Two motors in a robot each drive a spur pinion on a keyed shaft. Something has to keep the pinion up against the shaft's shoulder, held by one M8 socket screw in the shaft's end. One design should serve both; with two per robot that makes 600 a year.

- Larger motor: Ø32 shaft. The pinion's seat is the floor of a Ø39 bore, 287 mm deep, round the shaft.
- Smaller motor: Ø24 shaft. The seat is the pinion's open end face, with 17 mm of room below it for this piece and the screw head.
- In both, the pinion ends 1 mm beyond the shaft.
- The screw's head is Ø13 × 8.
- Load: a pinion of about 2 kg hanging from the shaft, plus shocks. Straight teeth give no thrust.
- It runs in oil or in a closed shaft.

A plain disc does the job, laser-cut from 4 mm S235 sheet. The narrower place sets its diameter: 38 mm drops into the Ø39 bore with 0.5 mm all round, and still laps 3 mm over the edge of the Ø32 shaft bore. On the smaller pinion the same disc laps 7 mm.

The hole is 9 mm for the M8 screw. Because the pinion stands 1 mm beyond the shaft, the disc bears on the pinion and not on the shaft, so it really clamps.

It only has to hold 2 kg against shocks, so the screw needs a light torque and thread locker; full M8 preload would dish a disc supported so near its rim. Disc and screw head together take 12 of the 17 mm under the smaller pinion.

The part in FreeCAD (millimetres):

```python
"""End washer."""

import FreeCAD as App
import Part
from FreeCAD import Vector

CLEARANCE = {3: 3.2, 5: 5.5, 6: 6.6, 8: 9, 10: 11, 12: 13.5, 16: 17.5, 20: 22, 24: 25}
END_SCREW = (8, 20)
END_WASHER = (38, 4)


def ring(bore, outside, low, high):
    base = Vector(0, 0, low)
    disc = Part.makeCylinder(outside / 2, high - low, base)
    return disc.cut(Part.makeCylinder(bore / 2, high - low, base))


washer = ring(CLEARANCE[END_SCREW[0]], END_WASHER[0], 0, END_WASHER[1])

result = washer
Part.show(result)
```
